A prosthetic finger ends in this part, which curls as the finger bends and carries a rubber pad. Datum: its hinge axis, with x along the tip, z toward the palm and y = 0 in mid-plane.
- The hinge pin, 2 mm, is fixed in a fork 9.1 mm wide inside. The fork's eyes have 4.7 mm radius.
- Two couplers, 1.5 mm thick, turn the tip by a fixed 2 mm pin at x 5.5, z 1.9. They lie 2.75 to 4.25 mm either side of mid-plane. Each is 2.8 mm wide with eyes of 2.2 mm radius; when the finger is open, its near edge passes 2.6 mm to the palm side of the hinge axis, at 8° to the segment behind.
- Open, the tip stands 32.5° toward the palm from the segment behind it. There it must rest on that segment's end wall, which is 0.5 mm behind the hinge and 4.8 to 6.4 mm to its back, measured along and square to the segment.
- A pad 10.6 × 8.4 mm with 3 mm corners, 1 mm thick, about 35 mm from the hinge, takes 0.3 kg, or 20 N pushing or from the side.
- 200 a year.

Curling, stopping and gripping each shape one region.

At the hinge a barrel 8.6 mm wide nearly fills the fork, so side knocks meet a long bearing. Beside it only a 5 mm lug is left, which gives the couplers their room and holds their pin. The body's shoulders are cut to 5.1 mm radius round the hinge, 0.4 mm clear of the fork's eyes.

A heel on the lug meets the end wall when the finger is open. A 20 N push gives about 690 N mm at the hinge, so 123 N on the heel. Over 1.6 × 5 mm that is 15 MPa, which PLA bears.

The body is 13 mm wide and reaches 42 mm from the hinge, with 4.4 mm rounding. Its pad face slopes 11° and has a seat 0.4 mm deep, so the rubber stands 0.6 mm proud and touches first.

It is filament-printed on its back with the seat upward. The hinge bore is reamed free, the coupler pin's tight.

CAD program (FreeCAD, mm):

```python
"""Fingertip."""

import math
import FreeCAD as App
import Part
from FreeCAD import Vector

PIN_TIGHT = 1.985
PIN_FREE = 2.1
PLAY = 0.25
LEAD_IN = 0.3
FORK_GAP = 9.1
FORK_END = 4.7
HUB, TIP_HUB, TIP_HUB_FLAT = FORK_GAP - 2 * PLAY, 3.2, (2.15, 8)  # the barrel fills its fork, and so takes side loads; it has a flat (height, slope) under the couplers
TIP_HEEL = [(-0.5, -4), (-0.5, -6.4), (2.5, -6.4), (6.2, -4.2), (6.2, 0)]
TIP_LENGTH, TIP_WIDTH, TIP_FACES, TIP_BEND, TIP_LUG, TIP_ROOT, TIP_ROUND = 42, 13, (-8.4, 2.5), 32.5, 5, 14, 4.4
PAD_START, PAD_SLOPE, PAD_SIZE, PAD_CORNER, PAD_CENTRE = 28, 11, (10.6, 8.4), 3, 7.4
PAD_SUNK = 0.4
TIP_CRANK = (5.8, 52)
ORIGIN, Y_AXIS = Vector(0, 0, 0), Vector(0, 1, 0)


def polar(centre, radius, angle):
    return (centre[0] + radius * math.cos(math.radians(angle)), centre[1] + radius * math.sin(math.radians(angle)))


TIP_EAR = polar((0, 0), TIP_CRANK[0], TIP_CRANK[1] - TIP_BEND)
PAD = App.Placement(Vector(PAD_START, 0, TIP_FACES[1]), App.Rotation(Y_AXIS, PAD_SLOPE))


def block(x, y, z):
    return Part.makeBox(x[1] - x[0], y[1] - y[0], z[1] - z[0], Vector(x[0], y[0], z[0]))


def cross_rod(point, y, d):
    return Part.makeCylinder(d / 2, y[1] - y[0], Vector(point[0], y[0], point[1]), Y_AXIS)


def cross_bore(point, y, d):
    """A hole from face to face, with a lead-in at each open mouth."""
    r = d / 2
    near = Part.makeCone(r + LEAD_IN, r, LEAD_IN, Vector(point[0], y[0], point[1]), Y_AXIS)
    far = Part.makeCone(r, r + LEAD_IN, LEAD_IN, Vector(point[0], y[1] - LEAD_IN, point[1]), Y_AXIS)
    return cross_rod(point, y, d).multiFuse([near, far])


def prism(points, y, discs=()):
    """A side view, drawn in x and z, from y[0] to y[1]: a polygon, with discs (centre, radius) on it."""
    corners = [Vector(x, y[0], z) for x, z in points]
    solid = Part.Face(Part.makePolygon(corners + corners[:1])).extrude(Vector(0, y[1] - y[0], 0))
    for centre, radius in discs:
        solid = solid.fuse(cross_rod(centre, y, 2 * radius))
    return solid.removeSplitter()


def both(width):
    return (-width / 2, width / 2)


def round_box(x, y, radius):
    centres = [
        (x[1] - radius, y[1] - radius),
        (x[0] + radius, y[1] - radius),
        (x[0] + radius, y[0] + radius),
        (x[1] - radius, y[0] + radius),
    ]
    arcs = [Part.makeCircle(radius, Vector(cx, cy, 0), Vector(0, 0, 1), 90 * i, 90 * (i + 1)) for i, (cx, cy) in enumerate(centres)]
    edges = []
    for i, arc in enumerate(arcs):
        following = arcs[(i + 1) % 4]
        edges.append(arc)
        edges.append(Part.LineSegment(arc.valueAt(arc.LastParameter), following.valueAt(following.FirstParameter)).toShape())
    return Part.Wire(edges)


def pad_face(grow=0):
    return Part.Face(round_box((PAD_CENTRE - PAD_SIZE[0] / 2 - grow, PAD_CENTRE + PAD_SIZE[0] / 2 + grow), both(PAD_SIZE[1] + 2 * grow), PAD_CORNER + grow))


back, front = TIP_FACES
barrel = cross_rod((0, 0), both(HUB), 2 * TIP_HUB)
barrel = barrel.cut(block(both(10), both(10), (TIP_HUB_FLAT[0], 10)).rotated(ORIGIN, Y_AXIS, -TIP_HUB_FLAT[1]))

tip = block((TIP_ROOT, TIP_LENGTH), both(TIP_WIDTH), TIP_FACES)
tip = tip.makeFillet(TIP_ROUND, [e for e in tip.Edges if e.CenterOfMass.x > TIP_ROOT + 1])
root = []
for x, z in ((1.5, back + 2), (TIP_ROOT, back)):
    # drawn x and y become y and z
    place = App.Placement(Vector(x, 0, 0), App.Rotation(Vector(1, 1, 1), 120))
    root.append(round_box(both(TIP_WIDTH), (z, front), TIP_ROUND).transformed(place.toMatrix()))
tip = tip.fuse(Part.makeLoft(root, True, True)).removeSplitter()

tip = tip.cut(block((-1, 20), both(20), (0, 10)).transformed(PAD.toMatrix()))
pocket = pad_face(0.1).translated(Vector(0, 0, -PAD_SUNK)).extrude(Vector(0, 0, PAD_SUNK))
tip = tip.cut(pocket.transformed(PAD.toMatrix()))

for side in (1, -1):  # shoulders, clear of the fork and the couplers
    for centre, d in (((0, 0), 2 * FORK_END + 0.8), ((6.3, 3), 9.2)):
        tip = tip.cut(cross_rod(centre, sorted((side * TIP_LUG / 2, side * 10)), d))

lug = prism(
    [(0, -4.3), (0, 4.2), (4, 3.6), (8, 2.4), (11.5, 2.4), (11.5, -4.3), (2, -5)],
    both(TIP_LUG),
    [((0, 0), FORK_END - 0.3), (TIP_EAR, 2.9)],
)
tip = tip.fuse(lug).removeSplitter()
heel = prism([(0, 0), *TIP_HEEL], both(TIP_LUG))
for part in (heel, barrel):
    tip = tip.fuse(part.rotated(ORIGIN, Y_AXIS, TIP_BEND)).removeSplitter()

tip = tip.cut(cross_bore((0, 0), both(HUB), PIN_FREE))
tip = tip.cut(cross_bore(TIP_EAR, both(TIP_LUG), PIN_TIGHT))

result = tip.removeSplitter()
Part.show(result)
```
